This shelf carries a robot's control units, about 10 kg, over a lower shelf with the wheel drives. Datum: its centre; x, y in mm.

- Four pillars under it, M5 screws from above: (±150, ±146).
- Arm controller, case 270 x 280, M4: (±141, ±125). With it lifted off, the units below, within x -134 to 131 and y ±133, must come out upwards; the one that reaches -134 has room to slide inward.
- Other units, M4: x 32 and 100 at y -180 and at -228; x 22, 90, 106, 154 at y -268; x 115, 157 at y -205; x -157, -45, -31, 81, 96, 156 at y 218.
- Power board on standoffs, M3: x -155 and -15, y -272 and -172.
- The loaded shelf goes in from above, through 340 x 576.
- All screws are driven from above; no nuts can be held underneath.
- 100 a year.

The opening sets the outline: 330 x 568 mm leaves 5 mm at each side and 4 mm at each end. In the middle I cut a window of 266 x 272 mm. The controller's case covers it and still rests on its edges, by 2 and 4 mm. With the controller off, the units below lift out, and the shelf stays where it is. The one that reaches x -134 lies 1 mm under the window's edge and is slid inward first.

That leaves a frame with 32 mm strips beside the window, wide enough for the controller's screws and the pillars' 5.5 mm holes.

The sheet is 5 mm 5052 aluminium, laser cut and flat. At that thickness an M4 has seven turns of thread in the sheet itself, so every unit is screwed down from above without nuts. Strength hardly matters: the wings beyond the pillars carry 2 kg at most, which bends them with around 1 MPa. The strips beside the window are weaker. They take up to the same moment, 2 kg x 9.81 x 72 mm = 1,400 N mm, on 2 x 28 mm of sheet at the controller's screws, and that makes 6 MPa. The sheet yields at about 190.

CAD program (build123d, mm):

```python
"""Upper shelf. Its centre, the brief's datum, lies here at x = 160, y = 0, so every x is 160 more than in the brief; its underside is z = 0."""

from build123d import *

UPPER_SHELF = (330, 568)
SHELF_WINDOW = (266, 272)
UPPER_SHELF_X = 160
SHELF_T = 5
PILLARS = [(UPPER_SHELF_X + x, y) for x in (-150, 150) for y in (-146, 146)]
CLEARANCE = {2.5: 2.9, 3: 3.4, 4: 4.5, 5: 5.5, 6: 6.6, 8: 9, 10: 11}
SIDES = (-1, 1)


def corners(length, width, x=0, y=0):
    return [(x + a * length / 2, y + b * width / 2) for a in SIDES for b in SIDES]


EAR = 12
COMPUTER, COMPUTER_AT = (100, 130, 60), (59, 218)
SAFETY, SAFETY_AT = (100, 130, 60), (185, 218)
NETWORK, NETWORK_AT = (48, 110, 36), (286, 218)
CONTACTOR, CONTACTORS = (56, 44, 60), [(226, -180), (226, -228)]
PRECHARGE, PRECHARGE_AT = (56, 30, 16), (216, -268)
RELAY, RELAY_AT = (36, 30, 30), (290, -268)
LOCK_DRIVER, LOCK_DRIVER_AT = (30, 80, 45), (296, -205)
CONTROLLER, CONTROLLER_AT = (270, 280, 105), (UPPER_SHELF_X, 0)
POWER_BOARD = (110, 150)
POWER_BOARD_AT = Pos(75, -222) * Rot(0, 0, -90)
POWER_SCREWS = corners(POWER_BOARD[0] - 10, POWER_BOARD[1] - 10)
UPPER_UNITS = [*[("Contactor", CONTACTOR, at) for at in CONTACTORS], ("Precharge resistor", PRECHARGE, PRECHARGE_AT), ("Precharge relay", RELAY, RELAY_AT),
               ("Computer", COMPUTER, COMPUTER_AT), ("Safety controller", SAFETY, SAFETY_AT), ("Ethernet switch", NETWORK, NETWORK_AT), ("Lock driver", LOCK_DRIVER, LOCK_DRIVER_AT)]


def ear_points(size, at=(0, 0)):
    return corners(size[0] + EAR, size[1] - 30, *at) if size[1] > 200 else [(at[0] + side * (size[0] + EAR) / 2, at[1]) for side in SIDES]


def unit_screws(units):
    return [spot for _, size, at in units for spot in ear_points(size, at)]


def upper_shelf_threads():
    return {3: [tuple((POWER_BOARD_AT * Pos(x, y)).position)[:2] for x, y in POWER_SCREWS], 4: unit_screws(UPPER_UNITS) + ear_points(CONTROLLER, CONTROLLER_AT)}


with BuildPart() as shelf:
    with BuildSketch():
        with Locations((UPPER_SHELF_X, 0)):
            RectangleRounded(*UPPER_SHELF, 8)
            RectangleRounded(*SHELF_WINDOW, 8, mode=Mode.SUBTRACT)
        for diameter, points in (*upper_shelf_threads().items(), (CLEARANCE[5], PILLARS)):
            with Locations(*points):
                Circle(diameter / 2, mode=Mode.SUBTRACT)
    extrude(amount=SHELF_T)

result = shelf.part
```
